- Keeps stray liquid off the mains parts in a bench instrument's case, and keeps low-voltage cables apart from them.
- Datum: floor's top face, centreline x = 0, y to the rear, z up, in mm.
- Under it: a power supply, x −103.5 to 55.5, y 20.5 to 117.5, 30 high; a mains inlet on the rear panel, x 18 to 66, top at z 61.5, its body reaching forward to y 96; the mains wires between the two, bowing out to x 84 at y 70.
- Rear panel: inner face at y 119.4 at floor level, leaning 2° forward, top at z 72.
- In front: a drive table with its rear edge at y 16, z 31 to 40. Over it, moving parts reach back to y 36, from z 41 up. Above: the case's deck at z 79; drips come in through its open holes, which reach back to y 55.
- Floor drains: slots 26 long, at y 15 to 19, centred at x −92, −60, −3 and 55.
- M3 fixing points: floor (−35, 10), (30, 10); panel x −66 and 9 at z 60.
- A 4.8 mm cable must be clipped on top, at x 83, y 73.
- Load: drips and its own weight. Water and ethanol.
- 2,000 a year.

The low supply, the high inlet and the moving parts in front call for a stepped roof: the front wall of a flat one at inlet height would run into those parts. One laser-cut blank of 1 mm galvanised steel takes five bends.

From the floor a wall rises just in front of the supply. A step at 15° passes 4 mm above the supply's top, a steep riser follows, and a roof at 7° clears the inlet's body by about 6 mm. Roof, riser and step fall forward, so liquid runs down the wall. The floor drains lie under only 104 mm of its 178 mm, and its lower edge stands 3 mm above the floor: what drips between the slots lands 2.5 mm in front of the supply and could creep under it. So a bead of neutral-curing silicone sealant closes that gap wherever there is no slot, and runs on round the edges of the feet; the acid-curing kind attacks the zinc. It is laid when the shield is screwed down and before the drive goes in. Liquid held in front of it spreads along the floor to the nearest slot, at most 16 mm away. Whoever takes the shield off must cut the bead and lay a new one.

The roof's rear left corner is cut back for the case's rounded one and leaves up to 13 mm of the supply's top bare. The deck has no open hole above it.

The rear flange is bent to the panel's 2° lean and lies flat on it. Two feet and two ears, each 14 mm wide, carry the fixings. The feet stand between the drain slots and leave them open.

Sheet of 1 mm is too thin to tap for M3, so the five holes take clinch nuts. The usual nut's shank is up to 4.22 mm, too thick for a hole of 4.2 mm, so they are cut at 4.25 mm, +0.08/−0. The fifth, on the roof, takes the cable clip.

CAD program (FreeCAD, mm):

```python
"""Drip shield. Here the floor's top face is at z = 12, not 0; x and y are as in the brief."""

import FreeCAD as App
import Part
from FreeCAD import Vector
import math

SHELL_WALL = 3
SHELL_HALF = 140
SHELL_REAR = 125
SHELL_LEANS = (7.5, 12, 2)  # sides, front, rear
NOTCH_HALF = 76
CHASSIS_Z = 10
CHASSIS_T = 2
CHASSIS_GAP = 0.5
FLOOR_Z = CHASSIS_Z + CHASSIS_T
SHIELD_T, SHIELD_R, K_FACTOR, SHIELD_XS = 1, 1, 0.38, (-106, 72, 90)  # left edge, right edge, right edge of the roof
SHIELD_FLATS = [(13, 90), (31, -75), (21, 60), (20, -68), (68, -95), (14, 0)]  # foot, wall, step, riser, roof and flange, each with the bend after it
SHIELD_FEET, SHIELD_EARS, SHIELD_TAB, SHIELD_EDGE, SHIELD_LIP = (-35, 30), (-66, 9), 14, 6, 4
SHIELD_CLIP = (83, 26)
CLINCH = {3: (6.3, 4.25, 1.5), 4: (7.9, 5.4, 2)}  # a self-clinching nut's body, its hole (+0.08/-0) and height


def polar(r, angle):
    return r * math.cos(math.radians(angle)), r * math.sin(math.radians(angle))


CHASSIS_INSET = SHELL_WALL + CHASSIS_GAP
CHASSIS_REAR = SHELL_REAR - CHASSIS_INSET
REAR = Vector(0, CHASSIS_REAR, CHASSIS_Z)
REAR_NORMAL = Vector(0, *polar(1, SHELL_LEANS[2]))


def bend_axis(turn):
    """Height of a bend's axis above the drip shield's dry face."""
    return SHIELD_T + SHIELD_R if turn > 0 else -SHIELD_R


def shield_folds():
    """Where each flat of the drip shield starts in the blank, and the frame that takes it to its place."""
    starts, frames = [0], [App.Placement(Vector(0, 0, FLOOR_Z), App.Rotation())]
    for length, turn in SHIELD_FLATS[:-1]:
        end = starts[-1] + length
        starts.append(end + math.radians(abs(turn)) * (SHIELD_R + K_FACTOR * SHIELD_T))
        bend = App.Placement(Vector(0, end, bend_axis(turn)), App.Rotation(Vector(1, 0, 0), turn))
        back = App.Placement(Vector(0, -starts[-1], -bend_axis(turn)), App.Rotation())
        frames.append(frames[-1] * bend * back)
    to_panel = -CHASSIS_T - SHIELD_T - (frames[-1].Base - REAR).dot(REAR_NORMAL)
    shift = App.Placement(Vector(0, to_panel / REAR_NORMAL.y, 0), App.Rotation())
    return starts, [shift * frame for frame in frames]


SHIELD_STARTS, SHIELD_FRAMES = shield_folds()
SHIELD_L = SHIELD_STARTS[-1] + SHIELD_FLATS[-1][0]
SHIELD_HOLES = [*[(x, SHIELD_EDGE) for x in SHIELD_FEET], *[(x, SHIELD_L - SHIELD_EDGE) for x in SHIELD_EARS], (SHIELD_CLIP[0], SHIELD_STARTS[4] + SHIELD_CLIP[1])]


def round_corners(plate, radius):
    return plate.makeFillet(radius, [e for e in plate.Edges if e.BoundBox.ZLength > SHIELD_T / 2])


def shield_blank():
    (left, right, wing), (_, wall, _, _, roof, flange) = SHIELD_XS, SHIELD_STARTS
    # the wall's lower edge stands 3 mm above the floor; sealant closes the gap where there is no drain slot
    outline = [(left, wall + 1), (right, wall + 1), (right, roof + 3), (wing, roof + 15), (wing, flange - 14), (right, flange - 5), (right, flange + SHIELD_LIP),
               (-NOTCH_HALF, flange + SHIELD_LIP), (-NOTCH_HALF, flange - 5), (left, flange - 14)]
    points = [Vector(x, y, 0) for x, y in outline]
    panel = Part.Face(Part.makePolygon(points + points[:1])).extrude(Vector(0, 0, SHIELD_T))
    panel = round_corners(panel, 2)
    tabs = []
    for xs, y in ((SHIELD_FEET, 0), (SHIELD_EARS, SHIELD_L - 2 * SHIELD_TAB)):
        for x in xs:
            tab = Part.makeBox(SHIELD_TAB, 2 * SHIELD_TAB, SHIELD_T, Vector(x - SHIELD_TAB / 2, y, 0))
            tabs.append(round_corners(tab, 2))
    blank = panel.multiFuse(tabs).removeSplitter()
    holes = [Part.makeCylinder(CLINCH[3][1] / 2, 3 * SHIELD_T, Vector(x, y, -SHIELD_T)) for x, y in SHIELD_HOLES]
    return blank.cut(Part.makeCompound(holes))


blank = shield_blank()
pieces = []
for start, frame, (length, turn) in zip(SHIELD_STARTS, SHIELD_FRAMES, SHIELD_FLATS):
    end = start + length
    strip = Part.makeBox(2 * SHELL_HALF, length, 3 * SHIELD_T, Vector(-SHELL_HALF, start, -SHIELD_T))
    flat = blank.common(strip)
    solids = list(flat.Solids)
    if turn:
        for face in flat.Faces:
            if abs(face.CenterOfMass.y - end) < 1e-4:
                section = Part.Face(face.OuterWire)
                solids.append(section.revolve(Vector(0, end, bend_axis(turn)), Vector(turn, 0, 0), abs(turn)))
    pieces += [solid.transformed(frame.toMatrix()) for solid in solids]

result = pieces[0].multiFuse(pieces[1:]).removeSplitter()
Part.show(result)
```
